- Carries drive from a forearm's tube shaft to a mitre gear in a robot's wrist: 22 N m at peak, 3,000 rpm.
- Datum: wrist centre; distances run backward along the axis.
- Mitre gear: bore 30, from 45 to 61.5, keyway 8 wide.
- Bearings in the wrist: 30 × 47 × 9 at 62 to 71, 35 × 47 × 7 at 153 to 160.
- A 15 shaft runs through this part at another speed. Its bearing, 15 × 28 × 7 at 192 to 199, sits in this part and must not locate endways. Behind it a coupling, 30 across, reaches 250.
- Tube shaft: 35 across, tip at 253, key 10 wide from 261 to 283. It enters blind when the wrist is fitted, up to 0.6 off centre.
- Free passage: 39 across between the bearings; behind them 47 as far as 163, 66 to 290 and 62 to 298, where a reducer's input with a bore of 42 turns at another speed.
- 600 a year.

One piece from gear to socket keeps all the seats in line, so I turn it from 42CrMo4 bar and grind the seats. The outside grows rearward: 30 for gear and first bearing, 33 between, 35 for the second bearing, a shoulder of 41, and 48 round the socket. Each bearing slides on from the front against its own shoulder.

The through bore of 20 clears the 15 shaft by 2.5 and leaves 2 mm under the gear's keyseat. The inner bearing's seat is 0.5 deeper than the bearing needs, so that it floats. Behind it the bore is 32, 1 clear of the coupling.

The socket runs from 252 to 294, 0.04 wider than the ground shaft. Behind its mouth, 3.3 mm of wall remains outside the corners of the keyway. Its mouth opens in a cone 2 wide and 6 deep, which catches a tip 0.6 off centre. A 60° flare widens the keyway's mouth, so the key finds its way as the shaft is turned.

The socket's keyway is slotted from the mouth. Against the plain step to the bore of 32 the tool would have no room to run out, so a groove 42 across lies there, from 252 to 258. It clears the keyway's corners by 0.3, leaves 3 mm of wall and stops 3 short of the key.

The part in CadQuery (millimetres):

```python
"""Middle stub."""

import math
import cadquery as cq

LEAD_IN = 0.8
FLOAT = 0.5  # end play behind a bearing that must not locate
SLIP = 0.04
K5 = 0.01  # shafts are ground so much over their size, and the bores of pressed gears so much under it
H6 = 0.01  # a seat in which a bearing's ring slides is so much over its size
LOW30 = (30, 8, 5, 3)
LOW35 = (35, 10, 6, 3.7)
B6202 = (15, 35, 11)
B6807 = (35, 47, 7)
B6902 = (15, 28, 7)
B6906 = (30, 47, 9)
STUB_BEARING, MIDDLE_SOCKET, INNER_STUB_BEARING = 153, (252, 294), 192
SOCKET_CONE, KEY_SLIDE = (2, 6), 0.05  # how wide and deep the lead-in is; play of a key that slides in
KEY_FLARE = (15, 16)  # a 60 degree cone opens the keyway's mouth: how far off the axis, and across
SLOT_GROOVE = (42, 6)  # at the blind end of the middle socket, where the tool that slots the keyway runs out: across and long
LARGE_MITRE_BACK, SMALL_MITRE_BACK = 62, 34  # from the apex


def stepped(start, steps, way, edge):
    """The profile (radius, z) of steps (diameter, end), with every outer corner chamfered; way is -1 in a bore."""
    points, radii = [], [d / 2 for d, _ in steps]
    for k, (r, z0, z1) in enumerate(zip(radii, [start] + [z for _, z in steps], [z for _, z in steps])):
        first, last = (min(edge, way * (r - radii[j]) / 2) if 0 <= j < len(steps) else edge for j in (k - 1, k + 1))
        points += [(r - way * first, z0), (r, z0 + first)] if first > 0 else [(r, z0)]
        points += [(r, z1 - last), (r - way * last, z1)] if last > 0 else [(r, z1)]
    return points


def keyway_top(key):
    shaft, width, height, seat = key
    return shaft / 2 + height - seat + 0.3


MITRE_SEAT_END = SMALL_MITRE_BACK + B6202[2]
STUB_START, STUB_KEY, COUPLING_START = MITRE_SEAT_END + 0.7, 14, INNER_STUB_BEARING + B6902[2]
STUB_END = MIDDLE_SOCKET[1]

outside = stepped(
    STUB_START,
    [
        (B6906[0] + K5, LARGE_MITRE_BACK + B6906[2]),
        (33, STUB_BEARING - 1),
        (B6807[0] + K5, STUB_BEARING + B6807[2]),
        (41, STUB_BEARING + 12),
        (48, STUB_END),
    ],
    1,
    LEAD_IN,
)
bores = [
    (20, INNER_STUB_BEARING - FLOAT),
    (B6902[1] + H6, COUPLING_START + 1),
    (32, MIDDLE_SOCKET[0]),
    (SLOT_GROOVE[0], MIDDLE_SOCKET[0] + SLOT_GROOVE[1]),
    (LOW35[0] + K5 + SLIP, STUB_END),
]
inside = stepped(STUB_START, bores, -1, LEAD_IN)
wide, deep = SOCKET_CONE
socket_radius = bores[-1][0] / 2
inside[-2:] = [(socket_radius, STUB_END - deep), (socket_radius + wide, STUB_END)]
inside[2:4] = [(bores[0][0] / 2, bores[0][1])]  # the clearance hole needs no lead-in

body = (
    cq.Workplane("XZ")
    .polyline(outside + inside[::-1])
    .close()
    .revolve(360, (0, 0, 0), (0, 1, 0))
)

# keyway along the middle socket
keyway = (
    cq.Workplane("XY", origin=(0, 0, MIDDLE_SOCKET[0]))
    .rect(keyway_top(LOW35), LOW35[1] + KEY_SLIDE)
    .extrude(STUB_END - MIDDLE_SOCKET[0])
    .translate((keyway_top(LOW35) / 2, 0, 0))
)

# keyseat that runs out at the start of the stub
d, width, height, seat = LOW30
keyseat = (
    cq.Workplane("YZ", origin=(d / 2 - seat, 0, STUB_START))
    .slot2D(2 * STUB_KEY, width, 90)
    .extrude(height)
)

# flare at the keyway's mouth
off, across = KEY_FLARE
flare = (
    cq.Workplane("XZ", origin=(off, 0, STUB_END))
    .polyline([(0, -across / 2 / math.tan(math.radians(30))), (across / 2, 0), (0, 0)])
    .close()
    .revolve(360, (0, 0, 0), (0, 1, 0))
)

result = body.cut(keyway).cut(keyseat).cut(flare)
```
